Two radars have to hang on a horizontal 18 mm tube in a drone's landing gear. Measure from the middle of the tube's axis. The obstacle radar, 84 x 78 mm and 120 g, looks forward; its back has M3 threads 30 mm either side, at 17 and 55 mm up, and two 3 mm leads leave it 30 mm up. Two clips on the tube, 30 mm either side, offer upright tabs with a hole 17 mm up and their front face 10.5 mm ahead of the axis. The terrain radar, 92 x 70 mm and 110 g, looks down; its top is 22 mm below the axis, with M3 threads 38 mm either side, at 4 and 24 mm behind it. A second bracket at the tail carries only the obstacle radar. Landings reach three times gravity, in spray. That makes 6,000 a year.

One radar faces forward and the other down, so an L of sheet gives both their seats. I use 2 mm 5052-H32 aluminium, laser cut, bent and anodised.

The upright lies against the clip tabs. Its lower two screws go through tab and sheet into the radar, so they hold the clips as well; the upper two go through the sheet alone. A 12 mm hole passes the leads.

Below the upright, a window 66 mm wide leaves two legs, each 10 mm wide, which bend back under the tube as feet. They carry the terrain radar's four screws, and the space between them is open for its lead. The feet pass 11 mm under the tube. Both bends lie on one line and are made in one stroke.

In a hard landing the terrain radar pulls with 3.2 N at about 25 mm from the bend. On two feet of 6.7 mm³ each that is 6 MPa, so the narrow legs are ample. The tail uses the same bracket with its feet empty.

The model, in CadQuery:

```python
"""Radar bracket. It faces -y. Heights are from the ground: the tube's axis runs along x at y = 0, z = 143."""

import cadquery as cq

SIDES = (1, -1)
GEAR_D = 18
SHEET = 2
RADAR_Z = 173
RADAR_HOLES_X = 30
RADAR_HOLES_Z = (160, 198)
TERRAIN_TOP = 121
TERRAIN_HOLES = (38, 20)

RADAR_BACK, RADAR_FOOT, RADAR_LEG = -GEAR_D / 2 - 1.5, 36, 10
TERRAIN_Y, RADAR_SILL = 14, 133

half = TERRAIN_HOLES[0] + RADAR_LEG / 2
front = RADAR_BACK - SHEET
top = RADAR_HOLES_Z[1] + 8

# Sheet with a square bend, with an inside radius of one thickness.
bracket = (
    cq.Workplane("YZ")
    .polyline([
        (front, top),
        (front, TERRAIN_TOP),
        (RADAR_FOOT, TERRAIN_TOP),
        (RADAR_FOOT, TERRAIN_TOP + SHEET),
        (RADAR_BACK, TERRAIN_TOP + SHEET),
        (RADAR_BACK, top),
    ])
    .close()
    .extrude(half, both=True)
    .edges(cq.selectors.NearestToPointSelector((0, RADAR_BACK, TERRAIN_TOP + SHEET)))
    .fillet(SHEET)
    .edges(cq.selectors.NearestToPointSelector((0, front, TERRAIN_TOP)))
    .fillet(2 * SHEET)
)

opening = (
    cq.Workplane("XY", origin=(0, 15, 100))
    .rect(2 * (half - RADAR_LEG), 90)
    .extrude(RADAR_SILL - 100)
)

radar_holes = (
    cq.Workplane("XZ")
    .pushPoints([(k * RADAR_HOLES_X, z) for k in SIDES for z in RADAR_HOLES_Z])
    .circle(3.4 / 2)
    .extrude(20)
)
radar_window = cq.Workplane("XZ").center(0, RADAR_Z).circle(12 / 2).extrude(20)

terrain_holes = (
    cq.Workplane("XY", origin=(0, TERRAIN_Y, TERRAIN_TOP - 1))
    .rarray(2 * TERRAIN_HOLES[0], TERRAIN_HOLES[1], 2, 2)
    .circle(3.4 / 2)
    .extrude(4)
)

result = bracket.cut(opening).cut(radar_holes).cut(radar_window).cut(terrain_holes)
```
